Rotor vibration at 37 Hz blurs a drone camera's zoom picture. Six of these soft mounts hang the camera's plate below a fixed plate, 1.8 kg in all with the usual camera.

Datum: the lower plate's upper face, heights upward. The upper plate's lower face is at 17 mm. Each plate has a 2 mm web there with a 12 mm hole, in a recess 17 mm across and 6 mm deep on the far side. A 3 mm safety pin hangs through each mount. Its 9.2 mm plug sits in the mount's upper end, from 17 to 21 mm. The pin takes over after 4 mm of stretch, so the mount must allow that freely.

Mounts must be replaceable by hand. Outdoors, −15 to 40 °C. Yearly need: 1,200.

To calm 37 Hz the load should ring far lower; I aim for 16 Hz. That asks (2π × 16)² × 1.8 kg / 6 = 3 N/mm from each mount, and about 1 mm of sag. A plain rubber tube would be much stiffer in tension, so the body is a bellows of three beads, which unfold as they stretch.

Silicone stays soft in the cold, and it is moulded in a split tool. At 45 Shore A the wall is 2 mm, measured square to the mount's axis; beside the grooves at the waists it thins to 1.1 mm, and at the corners where the end beads meet the necks to 0.8 mm, the thinnest place under load. The beads swell to 17 mm, with 13 mm waists between them. The true frequency has to be measured.

Each end has a 12 mm neck for the plate's hole and a 16 mm head behind it. The head tapers to 13.6 mm, so it can be pushed through by hand and buttons in place. The 9 mm bore leaves the safety pin free and grips its plug.

The part in CadQuery (millimetres):

```python
"""Isolator."""

import cadquery as cq

DAMPER_GAP = 17
DAMPER_WEB = 2
ISOLATOR_R = 8.5
ISOLATOR_NECK = 12
ISOLATOR_BORE = 9
ISOLATOR_WAIST, ISOLATOR_WALL, ISOLATOR_HEAD = 6.5, 2, 2

neck, bore, bead, top = ISOLATOR_NECK / 2, ISOLATOR_BORE / 2, DAMPER_GAP / 3, DAMPER_GAP + DAMPER_WEB

profile = (
    cq.Workplane("XZ")  # x and z, seen from -y
    .moveTo(bore, 0)
    .lineTo(bore, -DAMPER_WEB - ISOLATOR_HEAD)
    .lineTo(neck + 0.8, -DAMPER_WEB - ISOLATOR_HEAD)
    .lineTo(ISOLATOR_R - 0.5, -DAMPER_WEB)
    .lineTo(neck, -DAMPER_WEB)
    .lineTo(neck, 0)
    .lineTo(ISOLATOR_WAIST, 0)
)
for k in range(3):
    profile = profile.threePointArc((ISOLATOR_R, (k + 0.5) * bead), (ISOLATOR_WAIST, (k + 1) * bead))
profile = (
    profile.lineTo(neck, DAMPER_GAP)
    .lineTo(neck, top)
    .lineTo(ISOLATOR_R - 0.5, top)
    .lineTo(neck + 0.8, top + ISOLATOR_HEAD)
    .lineTo(bore, top + ISOLATOR_HEAD)
    .lineTo(bore, DAMPER_GAP)
)
for k in reversed(range(3)):
    waist = ISOLATOR_WAIST - ISOLATOR_WALL if k > 0 else bore
    profile = profile.threePointArc((ISOLATOR_R - ISOLATOR_WALL, (k + 0.5) * bead), (waist, k * bead))

result = profile.close().revolve(360, (0, 0, 0), (0, 1, 0))
```
